This closes the underside of a round musical automaton, keeps fingers out of the works and lets the sound out. It lies inside a rim of 79.5 mm radius, clamped at three M3 screws on a 67 mm radius at -112°, 8° and 128°, between feet 12 mm and spacers 10 mm in diameter. From the rim's centre, a 5 mm winding shaft passes at (22, 1), with the key's hub 0.6 mm below the cover. A 5 mm stop post sweeps 14° clockwise from (-13, 62) about (-13, 30). Sound comes down through an opening in the plate above, roughly from x = -19 to 1 and y = -63 to -29. It is used indoors and often handled; 150 a year.

The cover carries almost no load, so it can be thin, but it must stay flat close to a turning key. Steel DC01 of 0.4 mm is stiffer than brass of the same thickness. Nickel plating, 5 µm, guards it against damp hands.

It is a flat laser-cut disc with no bends, so it needs no tooling. A radius of 79.2 mm leaves 0.3 mm inside the rim. The three 3.2 mm holes let the foot screws clamp it, and no other fixing is needed.

The shaft's hole is 6 mm, which gives about 0.5 mm all round. The stop post runs in an arc slot 6 mm wide, again with 0.5 mm each side, following the 32 mm radius through 14°. A 26 × 5 mm slot, most of it under the opening in the plate, lets out the sound and is too narrow for a finger.

The model, in FreeCAD:

```python
"""Bottom cover."""

import math
import FreeCAD as App
import Part
from FreeCAD import Vector

CLEAR = {1.6: 1.8, 2: 2.2, 2.5: 2.7, 3: 3.2}
FOOT_CIRCLE = 67
FOOT_ANGLES = (-112, 8, 128)
COVER_T, COVER_R = 0.4, 79.2
SOUND_SLOT = (-12, -50, 26, 5)  # x, y, length, width


def polar(radius, angle, about=(0, 0)):
    return Vector(about[0] + radius * math.cos(math.radians(angle)), about[1] + radius * math.sin(math.radians(angle)), 0)


BARREL = (22, 1)
ARBOR_PIVOT = 5
STOP_PIVOT = (-13, 30)
STOP_L = 32
STOP_SWING = 14
STOP_POST_D = 5


def straight_slot(x, y, length, width):
    r = width / 2
    h = length / 2 - r
    a, b = Vector(x - h, y - r, 0), Vector(x + h, y - r, 0)
    c, d = Vector(x + h, y + r, 0), Vector(x - h, y + r, 0)
    return Part.Face(Part.Wire([
        Part.makeLine(a, b),
        Part.Arc(b, Vector(x + length / 2, y, 0), c).toShape(),
        Part.makeLine(c, d),
        Part.Arc(d, Vector(x - length / 2, y, 0), a).toShape(),
    ]))


def arc_slot(radius, start, swing, width, about=(0, 0)):
    r = width / 2
    middle, end = start + swing / 2, start + swing
    ahead = math.copysign(90, swing)
    outer = [polar(radius + r, a, about) for a in (start, middle, end)]
    inner = [polar(radius - r, a, about) for a in (end, middle, start)]
    end_tip = polar(r, end + ahead, polar(radius, end, about))
    start_tip = polar(r, start - ahead, polar(radius, start, about))
    return Part.Face(Part.Wire([
        Part.Arc(*outer).toShape(),
        Part.Arc(outer[2], end_tip, inner[0]).toShape(),
        Part.Arc(*inner).toShape(),
        Part.Arc(inner[2], start_tip, outer[0]).toShape(),
    ]))


cover = Part.makeCylinder(COVER_R, COVER_T)
openings = [Part.makeCylinder(CLEAR[3] / 2, COVER_T, polar(FOOT_CIRCLE, a)) for a in FOOT_ANGLES]
openings.append(Part.makeCylinder(ARBOR_PIVOT / 2 + 0.5, COVER_T, Vector(*BARREL, 0)))
openings.append(straight_slot(*SOUND_SLOT).extrude(Vector(0, 0, COVER_T)))
openings.append(arc_slot(STOP_L, 90, -STOP_SWING, STOP_POST_D + 1, STOP_PIVOT).extrude(Vector(0, 0, COVER_T)))

result = cover.cut(openings)
Part.show(result)
```
